- Closes a drone's rotor beam from below and carries its two feet and lamps.
- Datum: floor midway between the feet; x along the beam, y outward, z up.
- Upper half: seam z 24 at the middle, 22 at x ±45.6. Its 3 mm screw bosses end at z 23.2, x ±15.7; screws 1.4 × 5, heads 2.7.
- Motor cans, 7 mm across, end at z 19.65 over x ±37. They need cooling air, and fitting a propeller pushes them down with 30 N.
- Feet: 3.7 mm rods under the motors, top face z 9.6.
- Lamps: 3 mm with a 3.8 flange, pointing down into the feet, flange at z 14.6, fitted from above.
- The hinge arm, 8.2 wide with its underside at z 22, and the leads leave at y −8.4. The arm is a channel, open below, and the leads run inside it. Each lamp has two leads of 0.6 mm, which pass the screw at its end of the beam at z 21.5.
- A bad landing puts 15 N on one foot.
- Two per aircraft, 200,000 a year.

Foot, lamp and motor stand in one column, so each gets its own support. I mould the cover in ABS at 0.9 mm with a cup under each motor. In the cup a sleeve takes the foot from below in a 3.8 mm bore up to a shoulder at z = 9.6, and the lamp from above in a 3.1 mm bore. A 2.2 mm hole between them passes the light. The shoulder takes the landing load, so the glue does not have to.

Two ribs in each cup end at z = 18.95, 0.7 mm under the can, and catch it if a propeller is pushed on hard. Four slots, 9.2 × 2 mm, serve the cooling air.

At each screw a collar with a 3.25 mm bore takes the upper half's boss and locates the seam. Beside it a rib pinches the lamp leads. The neck is notched 8.5 mm wide for the arm. Everything draws straight up or down, so two plates make it.

The model, in build123d:

```python
"""Beam cover."""

import functools
import math
from bisect import bisect
from build123d import *

WALL, DRAFT, CORE_DRAFT, RIB_DRAFT, SHUT_DRAFT = 0.9, 1.5, 0.7, 0.55, 3.5  # ABS mouldings, at the thinnest wall that fills; steel shuts on steel at SHUT_DRAFT
INSIDE_R, RIB_R = WALL / 2, 0.25  # inside corners between walls, and at the roots of small ribs
SIDES = (1, -1)
CLEAR_D = 1.7
BOSS_D = 3
WELL_D = 3.2
SPIGOT_PLAY = 0.25
SPIGOT_DEEP = 0.9
ROTOR_X = 37
BEAM_END, BEAM_SEAM, BEAM_ARCH, BEAM_FULL, BEAM_DRAFT, END_DRAFT, END_ROUND = 45.6, 24, 2, 3.2, 3, 8, 0.8
BEAM_ROWS = [(0, 5.8, 30.1, 19), (10, 5.8, 30.1, 18.9), (20, 6.1, 29.9, 18.5), (28, 6.7, 29, 18), (36, 7.1, 27.6, 17.7), (41, 6.3, 26.9, 18), (47, 3.4, 25.9, 19)]  # x, half width, top, bottom
POD_TOP = 37
POD_DISH = 0.35
POD_LIP = 1
NECK_IN = -8.4
NECK_HALF = 6.6
NECK_FLOOR = 21
SADDLE_PLAN = [(NECK_HALF, NECK_IN), (7.2, -5), (9, -1.2), (13.4, 3.3)]
CUP = [(6.1, 21), (5.85, 12.8), (4.9, 8), (3.8, 6.9)]  # radius, z
BEAM_SCREW_X = 15.7
BEAM_BOSS_Z = 23.2
LEAD_GRIP = 1.1
LAMP_LEAD_Z = 21.5
AIR_AT, AIR_LONG, AIR_WIDE = (24.6, 1.5), 9.2, 2  # slots in the cover let out the air that cools the motors
FOOT_D = 3.7
FOOT_SEAT = 9.6
LAMP_SEAT = 14.6
LIGHT_HOLE_D = 2.2
GLUE_PLAY = 0.1
BACKSTOP_R, BACKSTOP_PLAY = 2.9, 0.7  # ribs in the cup, under the rim of the motor's can and clear of one that is 0.5 longer
LED_D = 3
KNUCKLE_HALF = 4.1
KNUCKLE_PLAY = 0.15
MOTOR_LONG = 16
MOTOR_TOP = POD_TOP - POD_DISH - POD_LIP


def tan(angle):
    return math.tan(math.radians(angle))


def through(rows, x):
    """The row at x, on curves that pass through the given rows and never overshoot them."""
    rates = [[(v - u) / (b[0] - a[0]) for u, v in zip(a, b)] for a, b in zip(rows, rows[1:])]
    slopes = [rates[0], *([2 * p * q / (p + q) if p * q > 0 else 0 for p, q in zip(a, b)] for a, b in zip(rates, rates[1:])), rates[-1]]
    k = min(max(bisect([r[0] for r in rows], x) - 1, 0), len(rows) - 2)
    h = rows[k + 1][0] - rows[k][0]
    t = (x - rows[k][0]) / h
    return [(1 + 2 * t) * (1 - t) ** 2 * a + t * (1 - t) ** 2 * h * p + t * t * (3 - 2 * t) * b + t * t * (t - 1) * h * q
            for a, b, p, q in zip(rows[k], rows[k + 1], slopes[k], slopes[k + 1])]


def sloped(rows, x, column, inset):
    """How far a column of the rows moves at x, under a wall of that thickness."""
    return inset * math.hypot(1, (through(rows, x + 0.1)[column] - through(rows, x - 0.1)[column]) / 0.2)


def outline(points, inset=0, corner=0):
    """A polygon, drawn anticlockwise."""
    area = sum(a[0] * b[1] - a[1] * b[0] for a, b in zip(points, [*points[1:], points[0]]))
    with BuildSketch() as sketch:
        Polygon(*(points if area > 0 else points[::-1]), align=None)
        if inset:
            offset(amount=-inset, kind=Kind.INTERSECTION)
        if corner:
            fillet(sketch.vertices(), corner)
    return sketch.sketch


def panel(x0, x1, half, inset=0, corner=0):
    return outline([(x0, -half), (x1, -half), (x1, half), (x0, half)], inset, corner)


def prism(plan, z0, z1, draft=DRAFT):
    """The plan at z0, narrowing toward z1."""
    with BuildPart() as post:
        extrude(Plane.XY.offset(z0) * plan, abs(z1 - z0), dir=(0, 0, 1), taper=draft)
        if z1 < z0:
            mirror(about=Plane.XY.offset(z0), mode=Mode.REPLACE)
    return post.part


def across(profile, plane, half):
    """A profile on Plane.XZ or Plane.YZ, drawn out to both sides."""
    with BuildPart() as bar:
        extrude(plane * profile, half, both=True)
    return bar.part


def turned(points):
    """Points (radius, z), closed along the axis and turned about z."""
    with BuildPart() as ring:
        revolve(Plane.XZ * outline([(0, points[0][1]), *points, (0, points[-1][1])]), Axis.Z)
    return ring.part


def rooted(body, features, radius, mode=Mode.ADD, above=0):
    """The body with those features, rounded where they meet it above that height. Cut from a shell's room, they leave ribs with round roots."""
    with BuildPart() as p:
        add(body)
        add(features, mode=mode)
        fillet([e for e in p.edges(Select.NEW) if (e @ 0.5).Z > above], radius)
    return p.part


def screw_well(seat):
    """From below: room for head and driver, and the hole through the seat."""
    return turned([(WELL_D / 2 + 12 * tan(CORE_DRAFT), seat - 12), (WELL_D / 2, seat), (CLEAR_D / 2, seat), (CLEAR_D / 2, seat + WALL)])


def socket_boss(seat, root):
    """The tube round a screw well; its socket takes the tip of the other half's boss."""
    bore, floor = (BOSS_D + SPIGOT_PLAY) / 2, seat + WALL
    return turned([(bore, floor), (bore, floor + SPIGOT_DEEP), (WELL_D / 2 + WALL, floor + SPIGOT_DEEP), (WELL_D / 2 + WALL + (floor - root) * tan(CORE_DRAFT), root)])


def seam_z(x):
    return BEAM_SEAM - BEAM_ARCH * (x / BEAM_END) ** 2


def beyond_seam(side):
    """All that lies above (1) or below (-1) the beam's arched seam."""
    with BuildSketch() as profile:
        with BuildLine():
            Bezier((-80, seam_z(80)), (0, 2 * BEAM_SEAM - seam_z(80)), (80, seam_z(80)))
            Polyline((80, seam_z(80)), (80, side * 80), (-80, side * 80), (-80, seam_z(80)))
        make_face()
    return across(profile.sketch, Plane.XZ, 60)


def bar(side, inset):
    """The waisted bar above (1) or below (-1) the seam; it runs on a little past it."""
    wires, turns = [], [math.radians(a) for a in (0, 3.5, 13, 29, 49, 71, 85)]
    for k in range(-16, 17):
        x = k * BEAM_ROWS[-1][0] / 16
        row, base = through(BEAM_ROWS, abs(x)), seam_z(x) - side * (0.3 + inset / 3)
        half, high = row[1] - sloped(BEAM_ROWS, abs(x), 1, inset), row[2 if side > 0 else 3] - side * inset - base
        rise = [math.sin(t) ** (2 / BEAM_FULL) for t in turns]
        quarter = [((half - tan(BEAM_DRAFT) * abs(high) * r) * math.cos(t) ** (2 / BEAM_FULL), base + high * r) for t, r in zip(turns, rise)]
        points = [Vector(x, y, z) for y, z in (*quarter, *((-y, z) for y, z in quarter[::-1]))]
        steps = [0, 1, 2.2, 3.5, 4.9, 6.5, 8]
        wires.append(Wire([Edge.make_spline(points, parameters=[*steps, *(18.3 - s for s in steps[::-1])]), Edge.make_line(points[-1], points[0])]))
    with BuildSketch() as ends:
        SlotCenterToCenter(2 * ROTOR_X, 2 * (BEAM_END - ROTOR_X - inset + 3 * tan(END_DRAFT)))
    with BuildPart() as body:
        add(Solid.make_loft(wires))
        add(prism(ends.sketch, seam_z(BEAM_END) - 3 * side, seam_z(BEAM_END) + 10 * side, END_DRAFT), mode=Mode.INTERSECT)
        fillet([e for f in body.faces().filter_by(GeomType.CONE) for e in f.edges() if side * ((e @ 0.5).Z - seam_z(BEAM_END)) > 1.5], INSIDE_R if inset else END_ROUND)
    return body.part


def at_rotors(*tools):
    """Each tool, drawn about z, at both ends of the beam."""
    return [Rot(0, 0, turn) * Pos(ROTOR_X, 0) * tool for turn in (0, 180) for tool in tools]


def lead_ribs(boss, tip, root):
    """A rib beside each screw boss of that radius, with a lead-in at its tip."""
    edge, way = -boss - LEAD_GRIP, math.copysign(1, root - tip)
    rib = across(outline([(edge - 0.5, tip), (edge - 0.02, tip + way * 0.5), (edge + 0.05, root), (-8, root), (-8, tip)]), Plane.YZ, 1)
    return [Pos(s * BEAM_SCREW_X, 0) * (rib & prism(panel(-0.5, 0.5, 9), tip, root, -RIB_DRAFT)) for s in SIDES]


@functools.cache
def beam_cover_skin(inset):
    neck = [SADDLE_PLAN[0], SADDLE_PLAN[1], (SADDLE_PLAN[1][0], -2)]
    cup = turned([(r - inset, z + rise * inset) for (r, z), rise in zip(CUP, (0.5, 0.1, 0.45, 1))])
    with BuildPart() as skin:
        add(rooted(bar(-1, inset), at_rotors(cup), INSIDE_R + inset))
        add(prism(outline([*neck, *((-x, y) for x, y in neck[::-1])], inset), BEAM_SEAM + 0.2, NECK_FLOOR + inset))
        if not inset:
            fillet([e for e in skin.edges(Select.NEW) if (e @ 0.5).Z < BEAM_SEAM - 1], INSIDE_R)
    return skin.part


def cover_holes():
    """From below: the feet's seats, the screws' wells and the air slots."""
    bore, mouth, floor = (FOOT_D + GLUE_PLAY) / 2, CUP[-1][1], through(BEAM_ROWS, AIR_AT[0])[3]
    with BuildSketch() as plan:
        SlotOverall(AIR_LONG, AIR_WIDE)
    slot = prism(plan.sketch, floor - 0.6, floor + 1.8, SHUT_DRAFT)
    return [*at_rotors(turned([(bore + 0.3, mouth), (bore, mouth + 0.3), (bore, FOOT_SEAT), (LIGHT_HOLE_D / 2, FOOT_SEAT), (LIGHT_HOLE_D / 2, FOOT_SEAT + WALL)])),
            *(Pos(s * BEAM_SCREW_X, 0) * screw_well(BEAM_BOSS_Z - WALL) for s in SIDES),
            *(Pos(s * AIR_AT[0], t * AIR_AT[1]) * slot for s in SIDES for t in SIDES)]


def neck_notch():
    """The arm's webs and the leads pass through the cover's neck."""
    return Pos(0, NECK_IN) * prism(panel(-KNUCKLE_HALF - KNUCKLE_PLAY, KNUCKLE_HALF + KNUCKLE_PLAY, 1.5), NECK_FLOOR + WALL, BEAM_SEAM + 1, -SHUT_DRAFT)


foot, lamp, shoulder = (FOOT_D + GLUE_PLAY) / 2, (LED_D + GLUE_PLAY) / 2, FOOT_SEAT + WALL
sleeve = turned([(foot + WALL + 0.05, CUP[-1][1] + WALL / 2), (foot + WALL, shoulder), (lamp + WALL + 0.04, shoulder + 1), (lamp + WALL, LAMP_SEAT)])
low, high = CUP[-1][1], MOTOR_TOP - MOTOR_LONG - BACKSTOP_PLAY
backstop = across(outline([(foot, low), (foot, LAMP_SEAT - 0.3), (BACKSTOP_R - 0.1, LAMP_SEAT - 0.3), (BACKSTOP_R, high), (7, high), (7, low)]), Plane.YZ, 1)
backstop &= prism(panel(-WALL / 2 - 0.05, WALL / 2 + 0.05, 8), low, high, RIB_DRAFT)
ribs = [*at_rotors(backstop, backstop.mirror(Plane.XZ)), *lead_ribs(WELL_D / 2 + WALL + 0.03, LAMP_LEAD_Z + 1.2, BEAM_ROWS[2][3])]
with BuildPart() as p:
    add(beam_cover_skin(0))
    add(rooted(beam_cover_skin(WALL), ribs, RIB_R, Mode.SUBTRACT), mode=Mode.SUBTRACT)
    add([beyond_seam(1), neck_notch()], mode=Mode.SUBTRACT)
    add(at_rotors(sleeve))
    with Locations(*((s * BEAM_SCREW_X, 0) for s in SIDES)):
        add(socket_boss(BEAM_BOSS_Z - WALL, 19.3))
    fillet(p.edges(Select.NEW), INSIDE_R)
    add(at_rotors(turned([(LIGHT_HOLE_D / 2, shoulder), (lamp - 0.03, shoulder + 0.5), (lamp, LAMP_SEAT - 0.2), (lamp + 0.15, LAMP_SEAT)])), mode=Mode.SUBTRACT)
    add(cover_holes(), mode=Mode.SUBTRACT)

result = p.part
```
